Mains power must enter the cabinet through something that stays put when the rear cover is taken off. Please design that panel.

Datum: on the base plate, in the plane of the cover's inner face, at the panel's middle; x to the right as seen from the cabinet's front, z up, y forward. The cover's window is 100 x 200 mm, centred at z = 130, and the panel must close it from inside. The panel holds:
- a C20 appliance inlet at z = 58, body 32.6 x 24.6 mm, two M3 screws 42 mm apart;
- a breaker's nose, 36 x 45 mm high, at z = 198, whose carrier needs two M4 studs 82 mm apart;
- the first M5 earth stud, at x = -45, z = 98.

M4 studs stand in the base at x = ±75, y = 11 and 29. Pulling the plug takes about 60 N. Indoors; 40 a year.

A plug is pulled here with 60 N, 58 mm above the base. That is 3.5 N m, or under 100 N in each of four M4 studs, so bent sheet is enough.

The panel is 1.2 mm galvanised steel, laser cut and bent. It stays unpainted, so that the earth stud has bare metal all round and the sheet still resists rust. The face is 130 mm wide and ends 250 mm above the base. It overlaps the window by 15 mm at each side, about 28 mm below and 20 mm above. Sides 36 mm deep stiffen it.

Two feet turn outward, 20 mm wide, where a spanner reaches the nuts from above. Their 4.5 mm holes drop over the base's studs. The cut-outs leave little play: 33 x 25 mm for the inlet and 37 x 46 mm for the breaker. The breaker's stud holes are 4 mm and the earth stud's 5 mm, for pressed-in studs.

The model, in build123d:

```python
"""Inlet panel. The origin is the brief's datum, but y points to the rear: sides and feet lie at negative y."""

from build123d import *

SKIN = 1.2
BASE_Z = 92
INLET_X, INLET_PANEL, INLET_FOOT, INLET_STUDS = 300, (130, 36, 250), 20, (150, 18)  # a fixed panel behind the rear cover: width, depth, height
INLET_AT = (INLET_X, 150)
INLET_CUT = (33, 25)
INLET_HOLES = 42
BREAKER_AT = (INLET_X, 290)
BREAKER_WINDOW = (37, 46)
BREAKER_STUDS = 82
INLET_EARTH = (255, 190)
UP = (Align.CENTER, Align.CENTER, Align.MIN)
EX, EY, EZ = Vector(1, 0, 0), Vector(0, 1, 0), Vector(0, 0, 1)


def aim(at, way, x=None):
    """A place whose z points along way."""
    return Plane(at, x_dir=x, z_dir=way).location


def grid(pitches, middle=(0, 0)):
    return [(middle[0] + i * pitches[0] / 2, middle[1] + j * pitches[1] / 2) for i in (-1, 1) for j in (-1, 1)]


def at_z(points, z):
    return [(x, y, z) for x, y in points]


def rod(d, length, places, way=EZ, mode=Mode.ADD):
    with Locations(*[aim(p, way) for p in places]):
        Cylinder(d / 2, length, align=UP, mode=mode)


def bore(d, depth, places, way=EZ):
    rod(d, depth, places, way, Mode.SUBTRACT)


def bent(points, t, r=None, plane=Plane.XY):
    """Section of sheet t thick that lies left of the line through points, with inner radius r."""
    line = [Vector(*p) for p in points]
    lefts = [EZ.cross((b - a).normalized()) for a, b in zip(line, line[1:])]
    mitres = [lefts[0], *((a + b) / (1 + a.dot(b)) for a, b in zip(lefts, lefts[1:])), lefts[-1]]
    other = [p + m * t for p, m in zip(line, mitres)]
    with BuildSketch(plane) as section:
        with BuildLine():
            Polyline(*line, *other[::-1], close=True)
        make_face()
        for k in range(1, len(line) - 1):
            outer, inner = (line[k], other[k]) if lefts[k - 1].cross(lefts[k]).Z > 0 else (other[k], line[k])
            fillet(section.vertices().sort_by_distance(outer)[0], (r or t) + t)
            fillet(section.vertices().sort_by_distance(inner)[0], r or t)
    return section.sketch


def flange(middle, length, out, fold, high, t, rim=0):
    """A flange on an edge. middle: on the corner of the outer faces; out: from the face to that edge; rim: a second, outward fold."""
    plane = Plane(middle, x_dir=out, z_dir=out.cross(fold))
    line = [(-2 * t - 0.5, 0), (0, 0), *([(0, high), (rim, high)] if rim else [(0, high)])]
    extrude(bent(line, t, plane=plane), amount=length / 2, dir=plane.z_dir, both=True)


INLET_FEET = grid(INLET_STUDS, (0, -INLET_PANEL[1] / 2 - 2))

(w, d, h), t = INLET_PANEL, SKIN
with BuildPart() as mains:  # stands on the base, with inlet, breaker and the first earth stud
    extrude(Pos(0, 0, 2 * t) * bent([(w / 2, -d), (w / 2, 0), (-w / 2, 0), (-w / 2, -d)], t), amount=h - 2 * t, dir=EZ)
    for s in (-1, 1):
        flange((s * (w / 2 - t), -d / 2 - 2, 0), d - 4, -EZ, EX * s, INLET_FOOT, t)
    bore(4.5, t, at_z(INLET_FEET, 0))
    with BuildSketch(Plane((0, 0, -BASE_Z), x_dir=EX, z_dir=-EY)):
        for (_, z), cut, r, pitch, hole in ((INLET_AT, INLET_CUT, 1.5, INLET_HOLES, 3.4), (BREAKER_AT, BREAKER_WINDOW, 0.5, BREAKER_STUDS, 4)):
            with Locations((0, z)):
                RectangleRounded(*cut, r)
                with GridLocations(pitch, 1, 2, 1):
                    Circle(hole / 2)
        with Locations((INLET_EARTH[0] - INLET_X, INLET_EARTH[1])):
            Circle(2.5)
    extrude(amount=t, mode=Mode.SUBTRACT)

result = mains.part
```
